- In a breaker's neutral half, this part keeps the contacts' arc off the electronics and insulates the supply terminal from the load terminal above it.
- Heights are from the partition that everything stands on; (y,z) from the centre of the front face, back and up; mm.
- Walls of the arc room end at height 7.2. They run (11.3,-0.4), (11.3,-8.2), (16.4,-13.3), (16.4,-21.2); the rear one stands at y=24.05 to 25.25, z=-10.2 to -0.4.
- A contact arm, height 2.6 to 3.8, swings through the room's open top edge, z=-0.4, y=12.6 to 24.
- Fixed contact strip: upper edge at height 5.8, along z=-11.9. It must not lift.
- Terminal cages: y=36.3 to 42.3, z=-7.1 to -18. The lower ends at height 7.1, the upper begins at 12.3.
- Two lid posts end at height 8.5: (22,-18), (23.5,-2.2).
- Obstacles: rivet tube, y=28.4 to 33.6 below z=-16.8; rib, y=34.85 to 36.2 below z=-12.45; toroid, 14 across, at (35.5,0); case, inner faces at y=42.7 and z=-21.2.
- 100,000 yearly.

The arc room and the gap between the terminals lie side by side, so one moulding covers both. PA6 V0 insulates and resists flame.

The roof is a 1.2 mm plate. It lies between the room's walls and the lid's posts with 0.05 mm to spare below and above, so it needs no fastening. Its outline steps round the rivet tube and the rib with at least 0.1 mm to spare.

An apron hangs from the roof's upper edge and ends 0.6 mm above the contact arm. It closes the opening above the arm's path. A short foot ends 0.1 mm above the fixed contact and stops it from lifting.

Between the cages stands a block 4.9 mm thick, which nearly fills their 5.2 mm gap. Solid, it would sink and cool slowly, so two pockets leave walls of 1.0 to 1.6 mm and a 1.2 mm floor. The floor keeps the barrier closed. All these shapes open along one direction, so a two-plate mould is enough.

The part in OpenSCAD (millimetres):

```openscad
// Shroud. It parts the neutral terminals, and roofs the room of the neutral contacts.
// Here x and y are the brief's y and z, and z is the brief's height plus 0.8.

$fn = 96;

DRAFT = 0.5;
BACK = 44;
HALF = 22.5;
WALL = 1.4;
ARC_WALL = [[11.3, -0.4], [11.3, -8.2], [16.4, -13.3], [16.4, -21.5]];  // between the neutral contacts and the board
ARC_ROOF = 1.2;
NEUTRAL_WEB = 3.25;
ARM_T = 1.2;
ARM_OFF = 0.75;
TONGUE_W = 4.4;
TONGUE_Z = 11.9;
TONGUE = [[42.3, -TONGUE_Z], [33.75, -TONGUE_Z], [33.75, -4.7], [40, -4.7]];
NEUTRAL_STRIP = [TONGUE[0], [23.5, -TONGUE_Z], [23.5, -4.2]];
CAGE_W = 7;
CAGE_L = 6;
CAGE_Y = 39.3;
CAGE_Z = 7.1;
NEUTRAL_IN = 4.4;
LOAD_X = 16.6;
TOROID_AT = [35.5, 0];
CUP_D = 14;
NEUTRAL_X = NEUTRAL_WEB + ARM_OFF;
SHROUD_X = NEUTRAL_IN + CAGE_W / 2 + 0.15;
eps = 0.01;

// A block from the height root to the height tip, narrowing on the way.
// It starts the length over before the root, on the same slopes.
module rib(x0, x1, y0, y1, root, tip, over = 0) {
    size = [x1 - x0, y1 - y0];
    h = abs(tip - root);
    start = size + 2 * over * tan(DRAFT) * [1, 1];
    end = size - 2 * h * tan(DRAFT) * [1, 1];
    translate([(x0 + x1) / 2, (y0 + y1) / 2, root])
        mirror([0, 0, tip < root ? 1 : 0])
            translate([0, 0, -over])
                linear_extrude(height = h + over, scale = [end[0] / start[0], end[1] / start[1]])
                    square(start, center = true);
}

// A round cutter of diameter d at the height root, narrowing down to the height tip, open at both ends.
module post(at, d, root, tip) {
    translate([at[0], at[1], tip - eps])
        cylinder(h = root - tip + 2 * eps,
                 r1 = d / 2 - (root - tip + eps) * tan(DRAFT),
                 r2 = d / 2 + eps * tan(DRAFT));
}

module block(x0, x1, y0, y1, z0, z1) {
    translate([x0, y0, z0]) cube([x1 - x0, y1 - y0, z1 - z0]);
}

x0 = SHROUD_X;
x1 = LOAD_X - CAGE_W / 2 - 0.15;
top = ARC_WALL[0][1];
low = 1.45 - HALF;

roof = [
    ARC_WALL[0], ARC_WALL[1], ARC_WALL[2], [ARC_WALL[3][0], low],
    [28.3, low], [28.3, -16.7], [34.7, -16.7], [34.7, -12.3],
    [37, -12.3], [37, -8.1], [25.3, -8.1], [25.3, top]
];

difference() {
    union() {
        translate([0, 0, x0]) linear_extrude(height = ARC_ROOF) polygon(roof);
        block(ARC_WALL[0][0] + 1.3, NEUTRAL_STRIP[1][0] + 0.45, top - ARC_ROOF, top, NEUTRAL_X + ARM_T, x0 + eps);
        block(26, 29, -TONGUE_Z - 0.6, -TONGUE_Z + 0.6, NEUTRAL_IN + TONGUE_W / 2 + 0.1, x0 + eps);  // holds the neutral contact down
        rib(CAGE_Y - CAGE_L / 2 + 0.05, BACK - WALL - 0.05, low, -CAGE_Z, x0, x1);
    }
    for (z = [-20, -13.8])
        rib(CAGE_Y - CAGE_L / 2 + 1.15, BACK - WALL - 1.15, z, z + 5.1, x1, x0 + 1.2, over = eps);
    post(TOROID_AT, CUP_D + 1.3, x1, x0);
}
```
